Behind the drive chain of a die cart's transfer gearmotor, a guard must stay in place when the front guard is taken off. Take the output shaft's axis, 204 mm above the platform, and the chain's middle plane as datum: the chain reaches 16 mm toward the gearmotor and, at the platform, 150 mm rearward; two pedestals start 29 mm from the plane and leave 156 mm between them, centred under the shaft. A 76 mm boss round the shaft comes within 22 mm of the plane, and the motor's underside is 230 mm above the platform, centred 126 mm behind the shaft. The chain's rear must be covered too, as far as the front guard, 66 mm beyond the plane. It should take a 500 N push square to its face; 20 a year.

Only 13 mm is free between chain and pedestals, so the guard is a single sheet standing 24 mm from the chain's plane. It stops at 160 mm height under the boss and rises to 225 mm behind it, 5 mm below the motor.

It stands on one folded foot, 146 mm wide, that slips between the pedestals and takes two M6 screws. A push of 500 N at the top bends the fold with 113 N m. In 4 mm sheet that is 289 MPa, which S355 bears if the whole fold shares it; a push at the rear corner is to be tested. 3 mm would see 514 MPa and fold over. This sets both thickness and grade.

A second fold at the rear turns 94 mm toward the front guard and covers the chain's back, with about 25 mm of air to the chain. The fold and the sheet rearward of the foot reach down to 2 mm above the platform. If they ended above the foot's bend, at 11 and 9 mm, a finger would get under them to the chain, 25 and 8 mm away, where ISO 13857 asks for 80 mm or more. A relief slit 3 mm wide beside the foot, cut up to 10 mm height, lets the foot fold while the sheet next to it stays straight. For openings of up to 4 mm, such as this slit and the gap below, the standard asks for only 2 mm to the chain. Laser and brake make it all from one blank, with an inside radius of 5 mm, and no weld is needed.

CAD program (CadQuery, mm):

```python
"""Guard back. x runs forward, with the output shaft's axis at x = 206; y = 0 is the sheet's face toward the chain, whose middle plane is at y = 24; z is up from the platform."""

import math
import cadquery as cq

DECK_Z = (206, 400)
GEARMOTOR_X = 206
GEARMOTOR_Z = 604
PEDESTAL, GEARMOTOR_FEET = (40, 110, 90), ((-98, 98), (-38, 38))
GUARD_X = (26, 285)
GUARD_DEPTH = 90
GUARD_FOOT = 30
GUARD_SCREW_X = (165, 210)
GUARD_EAVE = 625
GUARD_CROWN_X = 145
GUARD_BACK_T = 4
GUARD_BACK_BEND = 5
GUARD_BACK_GAP, GUARD_BACK_SLIT = 2, 3  # over the platform, and beside the foot: both too narrow for a finger
CLEAR = {3: 3.4, 4: 4.5, 5: 5.5, 6: 6.6, 8: 9, 10: 11, 12: 13.5, 16: 17.5, 20: 22}

GUARD_BACK_SCREWS = [(x, -22) for x in GUARD_SCREW_X]

curve = GUARD_BACK_T + GUARD_BACK_BEND
eave, rear, sill = GUARD_EAVE - DECK_Z[1], GUARD_X[0] + curve, GEARMOTOR_Z - DECK_Z[1] - 44
foot = [GEARMOTOR_X + x - math.copysign(PEDESTAL[0] / 2 + 5, x) for x in GEARMOTOR_FEET[0]]

# the upright sheet, with its three upper corners rounded
sheet = (
    cq.Workplane("XZ")
    .polyline([
        (rear, GUARD_BACK_GAP),
        (foot[0] - GUARD_BACK_SLIT, GUARD_BACK_GAP),
        (foot[0] - GUARD_BACK_SLIT, curve + 1),
        (foot[0], curve + 1),
        (foot[0], curve),
        (GUARD_X[1], curve),
        (GUARD_X[1], sill),
        (GUARD_CROWN_X, sill),
        (GUARD_CROWN_X, eave),
        (rear + 18, eave),
        (rear, eave + 18),
    ])
    .close()
    .extrude(GUARD_BACK_T)
    .edges("|Y")
    .filter(lambda e: e.Center().x > GUARD_CROWN_X - 1 and e.Center().z > sill - 1)
    .fillet(6)
)

# the foot, folded away from the chain
foot_flange = (
    cq.Workplane("YZ", origin=(foot[0], 0, 0))
    .moveTo(-GUARD_BACK_T - GUARD_FOOT, 0)
    .lineTo(-curve, 0)
    .tangentArcPoint((0, curve), relative=False)
    .lineTo(0, curve + 1)
    .lineTo(-GUARD_BACK_T, curve + 1)
    .lineTo(-GUARD_BACK_T, curve)
    .tangentArcPoint((-curve, GUARD_BACK_T), relative=False)
    .lineTo(-GUARD_BACK_T - GUARD_FOOT, GUARD_BACK_T)
    .close()
    .extrude(foot[1] - foot[0])
)

# the rear wall, folded toward the chain
rear_flange = (
    cq.Workplane("XY", origin=(0, 0, GUARD_BACK_GAP))
    .moveTo(GUARD_X[0], GUARD_DEPTH)
    .lineTo(GUARD_X[0], GUARD_BACK_BEND)
    .tangentArcPoint((rear, -GUARD_BACK_T), relative=False)
    .lineTo(rear + 1, -GUARD_BACK_T)
    .lineTo(rear + 1, 0)
    .lineTo(rear, 0)
    .tangentArcPoint((GUARD_X[0] + GUARD_BACK_T, GUARD_BACK_BEND), relative=False)
    .lineTo(GUARD_X[0] + GUARD_BACK_T, GUARD_DEPTH)
    .close()
    .extrude(eave + curve)
)

screw_holes = (
    cq.Workplane("XY")
    .pushPoints(GUARD_BACK_SCREWS)
    .circle(CLEAR[6] / 2)
    .extrude(GUARD_BACK_T)
)

result = sheet.union(foot_flange).union(rear_flange).cut(screw_holes)
```
